Design the flank of a small vehicle's welded frame. One shape serves both sides, turned end for end. X runs from the wheel axis, Z from the floor, in mm.

- Welded inside: base plate, Z 100 to 105; bulkheads, outer faces X ±278. Nose plates butt on the ends at X ±328, Z 42.
- Lid bears at Z 240 within ±278, cover ledges at Z 236 beyond. Cover strips start at X ±314 above Z 150.
- Wheel: 150 diameter, axis Z 75, travel ±10; it comes off outward.
- Pivot pin, 18 mm head, enters from outside at X 170, Z 42. Brake handle, 10 mm thick, ending just inside the plate: X −148, Z 57; to release, its end swings 22 mm toward the wheel, and it is pulled back by hand.
- M3 cover screws: ±265 at Z 47; 0, ±265 at 215; ±303 at 40, 122, 171, 217; ±321 at 31, 53. Flush M3 screws: ±95, Z 47.
- Speaker: 70 diameter at (213, 180), M3 studs ±34.

Load 750 N. 400 a year.

The piece is a flat outline with many holes, to be welded, so I laser-cut it from 3 mm S235. That thickness gives an M3 screw six threads, and the cover screws need no nuts.

The wheel opening is 168 mm wide and reaches Z 166. That leaves 9 mm on each side of the level wheel and 6 mm above it at full bump, and the wheel passes out through it.

Because the plate is turned end for end, pin and handle change places. Both ends therefore have a 20 mm hole at X ±170 for the pin's head, running into a window from Z 38 to 92 that also bares the handle at rest. Released, the handle spans 121 to 131 mm from the wheel axis. Both windows therefore run from 110 to 200 mm from that axis, and bare it there too. One that started at 140 would leave it 9 mm behind the steel, where fingers can't pull it home.

The top steps from Z 240 to 236 at X ±278, so that lid and ledges each find their seat. The upper ends stop at ±313, clear of the cover strips; only the toes below Z 64 run on to ±328. The two flush screws get countersinks on the outside.

CAD program (FreeCAD, mm):

```python
"""Side plate. The welding jig pins both side plates by their screw holes."""

import FreeCAD as App
import Part
from FreeCAD import Vector

CLEAR = {3: 3.4, 4: 4.5, 5: 5.5, 6: 6.6, 8: 9}  # ISO 273 clearance holes
SEAM_X = 280
LID_Z = 240
COVER_SCREWS = [(x, z) for x in (-265, 0, 265) for z in (47, 215)]
GRILLE_AT = (213, 180)
GRILLE_STUDS = [(u, v) for u in (-34, 34) for v in (-34, 34)]  # speaker frame
SPEAKER_D = 70
NOTCH_X = 33
SKIRT_SCREWS = [(23, 40), (23, 122)]
BAND_SCREWS = [(23, 171), (23, 217)]
BUMPER_SCREWS = [(41, 31), (41, 53)]
LEDGE_T = 4
CARRIER_X = 110
CARRIER_R = 62
CARRIER_TOP = 66
PLATE_T = 3
SIDE_Z, SIDE_EAR_Z = 24, LID_Z - LEDGE_T
SIDE_WINDOWS = [(-200, -110, 38, 92), (110, 200, 38, 92), (-240, -110, 120, 215), (110, 160, 120, 215)]  # the low ones reach brake lever and pivot pin
ARCH_X = 84
ARCH_TOP = 166
ARCH_BAR_SCREWS = [(-95, 0), (95, 0)]
BULKHEAD_X = 278
WINDOW_R = 12
PIVOT_X = 170
PIVOT_Z = 42
PIN_HEAD = (18, 3)
SUNK_HEAD = {3: (6.7, 2), 4: (9, 2.5), 6: (13.4, 4)}  # ISO 10642: diameter, key
FRONT = Vector(0, -1, 0)


def discs(centres, d):
    return [Part.makeCylinder(d / 2, PLATE_T, Vector(x, 0, z), FRONT) for x, z in centres]


def boxes(*spans, r):
    """Boxes (x0, x1, z0, z1) through the plate, with corners of radius r."""
    shapes = []
    for x0, x1, z0, z1 in spans:
        box = Part.makeBox(x1 - x0, PLATE_T, z1 - z0, Vector(x0, -PLATE_T, z0))
        corners = [e for e in box.Edges if e.BoundBox.YLength > PLATE_T / 2]
        shapes.append(box.makeFillet(r, corners))
    return shapes


def outline(corners):
    """A polygon, extruded; a corner (x, z, r) is rounded."""
    points = [Vector(c[0], 0, c[1]) for c in corners]
    shape = Part.Face(Part.makePolygon(points + points[:1])).extrude(FRONT * PLATE_T)
    for x, z, r in (c for c in corners if len(c) > 2):
        middle = Vector(x, -PLATE_T / 2, z)
        shape = shape.makeFillet(r, [e for e in shape.Edges if e.CenterOfMass.distanceToPoint(middle) < 0.01])
    return shape


def mirrored(points):
    return [(s * (SEAM_X + x), z) for s in (-1, 1) for x, z in points]


ARCH_BAR_Z = COVER_SCREWS[0][1]

ear, toe = SEAM_X + NOTCH_X, SEAM_X + CARRIER_X - CARRIER_R
half = [(toe, SIDE_Z, 2), (toe, CARRIER_TOP - 2, 2), (ear, CARRIER_TOP - 2, 2), (ear, SIDE_EAR_Z, 2), (BULKHEAD_X, SIDE_EAR_Z, 2), (BULKHEAD_X, LID_Z)]
plate = outline([*half, *[(-x, *rest) for x, *rest in half[::-1]]])
plate = plate.cut(boxes(*SIDE_WINDOWS, (-ARCH_X, ARCH_X, 0, ARCH_TOP), r=WINDOW_R))
plate = plate.cut(discs([(s * PIVOT_X, PIVOT_Z) for s in (-1, 1)], PIN_HEAD[0] + 2))
plate = plate.cut(discs([GRILLE_AT], SPEAKER_D))
plate = plate.cut(discs([(GRILLE_AT[0] + u, GRILLE_AT[1] + v) for u, v in GRILLE_STUDS], CLEAR[3]))
plate = plate.cut(discs(COVER_SCREWS + mirrored(SKIRT_SCREWS + BAND_SCREWS + BUMPER_SCREWS), 3))

# 90 degree countersinks, open to the front
hole_r, sink_r = CLEAR[3] / 2, SUNK_HEAD[3][0] / 2
plate = plate.cut(discs([(x, ARCH_BAR_Z) for x, _ in ARCH_BAR_SCREWS], CLEAR[3]))
plate = plate.cut([Part.makeCone(sink_r, hole_r, sink_r - hole_r, Vector(x, -PLATE_T, ARCH_BAR_Z), -FRONT) for x, _ in ARCH_BAR_SCREWS])

result = plate
Part.show(result)
```
